- Floor of a bench chiller. It carries everything inside and lets the cooling air in from below. 1,500 a year.
- Datum: middle of the case's rear face; x sideways, y forward, mm.
- Compressor, 9.5 kg: four M6 studs at x ±85, y 115 and 185.
- Tank deck: two posts, M5, at (±126, 193).
- Condenser feet: M4 at x −83.6 and 106.6, y 65 and 84.
- Valve bracket: M4 at (−60, 285) and (−60, 373).
- Rollers below: M4 at x ±117, y 11 and 47. Feet below: M6 at (±100, 442).
- Two cable mounts, 4.5 mm holes, at (−109, 212) and (60, 421).
- Room: x ±137, y 1 to 459.
- Filled weight 430 N, standing on rollers and feet.
- Air enters in front of the compressor, beyond y 220; a 12 mm finger must not.
- Glycol may drip on it.

The weight hangs between four corner supports, so the sheet needs stiff edges more than thickness. I use 1.5 mm stainless 304, which stands glycol, laser cut and folded up 25 mm along both sides. At 273 mm wide it drops between the case walls with 0.5 mm a side.

Air comes through 72 slots of 52 × 6 mm, in four columns and 18 rows from y 221 to 415. Together they open about 21,900 mm², and 6 mm keeps a finger out. Webs of 8 mm between columns and 5 mm between rows hold the field together. The bracket's two holes lie on a web midway between rows, where the rounded slot ends leave the most metal.

Rollers and feet are screwed from below, so their holes are 5.4 and 8.7 mm for pressed-in nuts. The compressor's studs are welded on and need no holes. Deck posts get 5.5 mm clearance holes; the screws of condenser and bracket get 4.5 mm.

CAD program (CadQuery, mm):

```python
"""Base."""

import cadquery as cq

SKIN = 1
PLATE = 1.5
WALL_Y = 460
FRAME_X = 136.5
M4_CLEAR = 4.5
M5_CLEAR = 5.5
CLINCH_4 = 5.4
CLINCH_6 = 8.7
FEET = [(-100, 442), (100, 442)]
ROLLERS = [(-117, 29), (117, 29)]
ROLLER_HOLES = 36
ROLLER_SCREWS = [(x, y + s * ROLLER_HOLES / 2) for x, y in ROLLERS for s in (-1, 1)]
INTAKE_Y, INTAKE_SLOT, INTAKE_PITCH, INTAKE_COUNT = 318, (52, 6), (60, 11), (4, 18)
DECK_POSTS = [(-126, 193), (126, 193)]
CONDENSER_Y = 32
FIN_T = 0.15
FIN_PITCH = 2.1
FINS = 91
PACK_X = ((FINS - 1) * FIN_PITCH + FIN_T) / 2
END_PLATES, END_FOOT = [-PACK_X - SKIN, PACK_X], [(12, 33), (12, 52)]
CONDENSER_SCREWS = [(x + u, CONDENSER_Y + y) for x in END_PLATES for u, y in END_FOOT]
DRIER_Y = 329
BRACKET_SCREWS = [(-INTAKE_PITCH[0], DRIER_Y + s * 44) for s in (-1, 1)]
SIGNAL_U = -60
BASE_TIES = [(-109, 212), (-SIGNAL_U, 421)]


def holes(d, places):
    return cq.Workplane("XY").pushPoints(places).circle(d / 2).extrude(PLATE)


inside = (
    cq.Workplane("XY", origin=(0, WALL_Y / 2, PLATE))
    .box(2 * (FRAME_X - PLATE), WALL_Y, 25, centered=(True, True, False))
    .edges("|Y and <Z")
    .fillet(PLATE)
)
intake = (
    cq.Workplane("XY", origin=(0, INTAKE_Y, 0))
    .rarray(*INTAKE_PITCH, *INTAKE_COUNT)
    .slot2D(*INTAKE_SLOT)
    .extrude(PLATE)
)

base = (
    cq.Workplane("XY", origin=(0, WALL_Y / 2, 0))
    .box(2 * FRAME_X, WALL_Y - 5, 25, centered=(True, True, False))
    .edges("|Y and <Z")
    .fillet(2 * PLATE)
    .cut(inside)
    .cut(intake)
    .cut(holes(CLINCH_4, ROLLER_SCREWS))
    .cut(holes(CLINCH_6, FEET))
    .cut(holes(M5_CLEAR, DECK_POSTS))
    .cut(holes(M4_CLEAR, BASE_TIES + CONDENSER_SCREWS + BRACKET_SCREWS))
)

result = base
```
